Rain and hose water must be kept off a circuit board on a field robot's deck by a cover, 40 a year, which also carries a 0.42 kg navigation controller. From the centre of the covered area, the board lies at x ±85, y -20 to 60, a cable grommet at x ±88.5, y -61.5 to -30.5, and leads rise 60 mm above the deck; separate end plates close the cover at x ±110, and it stands on a gasket 1.6 mm thick that runs under its long sides from 63 to 71 mm off the centreline. The controller sits on top at (0, -30), on a base seal of its own, with M4 screws at x ±61 and a plug underneath at (30, -30) that needs an 18 mm hole, and one cable leaves through an M12 gland at (26, 53).

A channel with two folds covers the board without a seam on top, where water would stand. It is laser-cut and folded from 1.5 mm S235, tumbled, and coated once its end plates are welded on.

The width is 136 mm outside and 133 mm inside. That clears the grommet by 5 mm on one side and the board by 6.5 mm on the other, and sets both long edges on the gasket. The length is 220 mm, up to the end plates.

The height is 100 mm. It leaves about 40 mm over the highest lead for the controller's plug and nuts and for bending the cables.

The top has four holes: two of 4.5 mm for the controller's screws, one of 18 mm for its plug, which the controller covers and its base seal keeps dry, and one of 12.5 mm for the gland. The controller weighs 4 N, which the folded sheet carries without ribs.

The model, in FreeCAD:

```python
"""Hood."""

import FreeCAD as App
import Part
from FreeCAD import Vector

THIN_T = 1.5
EAR_L = 12
HOOD_X = 110
HOOD_W = 136
HOOD_H = 100
NAV_AT, NAV_SIZE, NAV_LEAD_AT, GLAND_AT = (0, -30), (110, 66, 32), (30, -30), (26, 53)  # on the hood
CLEAR = {3: 3.4, 4: 4.5, 5: 5.5, 6: 6.6, 8: 9, 10: 11, 12: 13.5}  # ISO 273 clearance holes


def rounded_block(x, y, bottom, top, radius):
    """A block from -x to x and -y to y, its two long top edges rounded."""
    block = Part.makeBox(2 * x, 2 * y, top - bottom, Vector(-x, -y, bottom))
    edges = [e for e in block.Edges
             if abs(e.CenterOfMass.z - top) < 1e-6 and abs(abs(e.CenterOfMass.y) - y) < 1e-6]
    return block.makeFillet(radius, edges)


def bore(shape, spots, d):
    """Round holes down through the top sheet."""
    return shape.cut([Part.makeCylinder(d / 2, HOOD_H, Vector(u, v, HOOD_H / 2)) for u, v in spots])


def ears(size, at=(0, 0)):
    return [(at[0] + s * (size[0] + EAR_L) / 2, at[1]) for s in (1, -1)]


outside = rounded_block(HOOD_X, HOOD_W / 2, 0, HOOD_H, 2 * THIN_T)
inside = rounded_block(HOOD_X + 10, HOOD_W / 2 - THIN_T, -10, HOOD_H - THIN_T, THIN_T)
hood = outside.cut(inside)
hood = bore(hood, [GLAND_AT], 12.5)
hood = bore(hood, [NAV_LEAD_AT], 18)
hood = bore(hood, ears(NAV_SIZE, NAV_AT), CLEAR[4])

result = hood
Part.show(result)
```
